Two bearers, 120 a year, carry a diesel power pack above the flat 5 mm steel roof of a pump tunnel. Each takes two rubber mounts 360 mm apart. The mounts stand on round steel pads, 76 mm across and 12 thick, whose undersides must lie 68 mm above the roof. An M12 stud screws down through each pad and ends 16 mm below the pad's underside. The pack weighs about 256 kg, and one pair of mounts carries four fifths of it, so a 3 g jolt puts 3 kN on one mount. The bay is damp and oily. The roof must not be pierced, since there is water below it.

The load has to come down 68 mm and spread along a thin roof, with room under each pad for the stud's end. An upturned channel does all of this. It is laser-cut from 6 mm S235 and bent twice, 100 mm wide and 480 long, so it runs 60 mm past each mount.

Its two legs stand on the roof and are welded along their edges, so no bolt goes through. The pads are 76 mm across and the legs' inner faces 88 mm apart. The load therefore enters close to the legs and hardly bends the top. Even over only 76 mm of both legs, 3 kN is 3 MPa.

The stud holes are 13.5 mm, clear of M12, because the thread is in the pad. The stud ends 10 mm below the 6 mm top, in the hollow.

CAD program (build123d, mm):

```python
"""Engine bearer."""

from build123d import *

MOUNT_YS = (560, 920)
BEARER_W = 100
BEARER_H = 68
BEARER_T = 6
BEARER_L = 480
CLEAR = {3: 3.4, 4: 4.5, 5: 5.5, 6: 6.6, 8: 9, 10: 11, 12: 13.5}
Z = Vector(0, 0, 1)
LOW = (Align.CENTER, Align.CENTER, Align.MIN)
CUT = Mode.SUBTRACT


def rod(start, way, d, length, mode=Mode.ADD):
    """A round boss or hole in the part that is being built."""
    with Locations(Plane(start, z_dir=way)):
        Cylinder(d / 2, length, align=LOW, mode=mode)


def folded(plane, points, t, radius):
    """Section of bent sheet: the points follow one face, the metal lies to their right, and radius is inside each bend."""
    face = [Vector(*p) for p in points]
    ways = [(b - a).normalized() for a, b in zip(face, face[1:])]
    rights = [Vector(w.Y, -w.X) for w in ways]
    back = [p + (a + b) * t / (1 + a.dot(b)) for p, a, b in zip(face, rights[:1] + rights, rights + rights[-1:])]
    radii = radius if isinstance(radius, tuple) else [radius] * (len(face) - 2)
    with BuildSketch(plane) as section:
        Polygon(*back, *face[::-1], align=None)
        for k, r in enumerate(radii, 1):
            inside, outside = (back[k], face[k]) if ways[k - 1].cross(ways[k]).Z < 0 else (face[k], back[k])
            fillet(section.vertices().sort_by_distance(outside)[0], r + t)
            fillet(section.vertices().sort_by_distance(inside)[0], r)
    return section.sketch


with BuildPart() as bearer:
    extrude(folded(Plane.XZ, [(-BEARER_W / 2, 0), (-BEARER_W / 2, BEARER_H), (BEARER_W / 2, BEARER_H), (BEARER_W / 2, 0)], BEARER_T, 8), amount=BEARER_L / 2, both=True)
    for y in MOUNT_YS:
        rod((0, y - sum(MOUNT_YS) / 2, BEARER_H), -Z, CLEAR[12], BEARER_T, CUT)

result = bearer.part
```
